The camera ball of a drone's gimbal, 57 mm across, opens at the back so that its camera and wires can be reached, and this piece closes it flush. Along the lens axis from the ball's centre, the front part ends in a flat rim 11 mm behind, 52.6 mm across, with an M48 x 0.75 internal thread that runs forward from there to 6.5 mm behind the centre; the camera's boards end 7 mm behind the centre, and slack wire needs at least 15 mm beyond them. It must be light, since the tilt motor turns it, keep out stone dust, pass on the camera's heat, and open only with a tool; 250 are needed a year.

A round cap with a fine thread is lathe work, and 6061 is light and carries the camera's heat to the air.

Outside it continues the ball's 28.5 mm radius and meets the front part on the flat rim, which closes the joint against dust. A spigot ahead of the rim carries the M48 x 0.75 thread over 3.2 mm, after a short relief that lets the faces touch. Its wall is 1.9 mm at the relief.

The inside is hollowed to 43 mm across and 25 mm behind the centre. That leaves 18 mm for wire behind the boards and thins the curved wall to about 1.5 mm round a flat middle of 3.5 mm, which saves weight at the tilt axis.

Two blind holes, 2 mm across, take a pin spanner. They sit near the rim, where the wall measured along the hole is 3.2 mm; with their drill points they are 2.6 mm deep, so they do not break through.

The model, in FreeCAD:

```python
"""Ball back."""

import math
import FreeCAD as App
import Part
from FreeCAD import Vector

SIDES = (1, -1)
BALL_R = 28.5
SEAM_Z = -11
BALL_THREAD = 48
SEAM_D = 2 * math.sqrt(BALL_R**2 - SEAM_Z**2)
BACK_DOME = [(0, -BALL_R), (SEAM_D, SEAM_Z, BALL_R)]
BACK_SPIGOT = [(46.8, SEAM_Z), (46.8, SEAM_Z + 1.3), (BALL_THREAD, SEAM_Z + 1.3), (BALL_THREAD, -7), (47, -6.5)]
BACK_IN = [(43, -6.5), (43, -16.3), (20, -25, -27), (0, -25)]
PIN_WAYS = [Vector(i * 19, -i * 15, -15).normalize() for i in SIDES]  # for a pin spanner
PIN_D = 2
PIN_DEPTH = 2


def half_section(points):
    """The section of a round piece from (diameter, z); a third number reaches that point by an arc of that radius."""
    edges = []
    for a, b in zip(points, points[1:] + points[:1]):
        start, end = Vector(a[0] / 2, 0, a[1]), Vector(b[0] / 2, 0, b[1])
        if len(b) > 2:
            chord = end - start
            sagitta = abs(b[2]) - math.sqrt(b[2]**2 - (chord.Length / 2)**2)
            side = Vector(chord.z, 0, -chord.x).normalize()
            middle = (start + end) * 0.5 + side * math.copysign(sagitta, b[2])
            edges.append(Part.Arc(start, middle, end).toShape())
        else:
            edges.append(Part.LineSegment(start, end).toShape())
    return Part.Face(Part.Wire(edges))


def drill(way):
    """A drilled hole with a pointed end, from the ball's surface towards its centre."""
    at, along = way * BALL_R, way * -1
    hole = Part.makeCylinder(PIN_D / 2, PIN_DEPTH, at, along)
    point = Part.makeCone(PIN_D / 2, 0, 0.3 * PIN_D, at + along * PIN_DEPTH, along)
    return hole.fuse(point)


back = half_section(BACK_DOME + BACK_SPIGOT + BACK_IN).revolve(Vector(0, 0, 0), Vector(0, 0, 1), 360)
for way in PIN_WAYS:
    back = back.cut(drill(way))

result = back
Part.show(result)
```
